The spring that opens a circuit breaker pulls on the tail of a rocking lever. Design the stud that joins them.

The lever is 17 mm thick and has a 12 mm reamed hole in its tail, whose end is rounded to a 14 mm radius. The spring runs beside the lever, with the middle of its wire 31 mm from the middle of the lever's thickness. The wire is 6 mm thick, and the hook is 30 mm wide inside. It should bear 6 mm from the stud's axis.

The pull is 620 N with the breaker open and 1,080 N with it closed. The lever rocks by 23° at each operation, 10,000 times in all, and the hook must neither creep along the stud nor jump off. Nothing may project beyond the lever's far face. Two go in each breaker, 600 a year.

Since nothing may stand out on the far side, there is no room for a nut, and I press the stud in. Its seat is 12.03 mm across and 17 mm long, filling the lever's thickness.

The stud is a short cantilever. At the lever's face the moment is 1,080 N × 22.5 mm = 24 N m, which bends the 12 mm seat with about 140 MPa. That repeats at every operation, so I use 42CrMo4 and not free-cutting steel.

Outside the lever the stud thickens to 16 mm. The step seats against the lever's face and fixes the depth when it is pressed in.

The hook lies in a groove 12 mm across and 8 mm wide, centred 31 mm out. That gives the 6 mm wire room to rock without creeping. A 3 mm rim of 16 mm closes the end; the 30 mm hook passes over it easily when slack. All is turned from bar, and only the press seat is ground.

The part in FreeCAD (millimetres):

```python
"""Spring stud. Pressed into an outer lever's tail; an opening spring hooks into its groove. z = 0 is the lever's middle."""

import FreeCAD as App
import Part
from FreeCAD import Vector

LEVER_T = 17
STUD_GROOVE_D = 12
STUD_REACH = 31


def lathe(*profile):
    """Revolves a closed profile of (radius, z) about z."""
    points = [Vector(r, 0, z) for r, z in profile]
    face = Part.Face(Part.makePolygon(points + points[:1]))
    return face.revolve(Vector(0, 0, 0), Vector(0, 0, 1), 360)


def stepped(start, *steps, edge=0.5):
    """A turned piece from z = start: each step is (diameter, z where it ends). Both ends are chamfered."""
    profile, z = [], start
    for d, end in steps:
        profile += [(d / 2, z), (d / 2, end)]
        z = end
    (r0, z0), (r1, z1) = profile[0], profile[-1]
    profile = [(r0 - edge, z0), (r0, z0 + edge), *profile[1:-1], (r1, z1 - edge), (r1 - edge, z1)]
    return lathe((0, z0), *profile, (0, z1))


result = stepped(-LEVER_T / 2, (12.03, LEVER_T / 2), (16, STUD_REACH - 4), (STUD_GROOVE_D, STUD_REACH + 4), (16, STUD_REACH + 7))
Part.show(result)
```
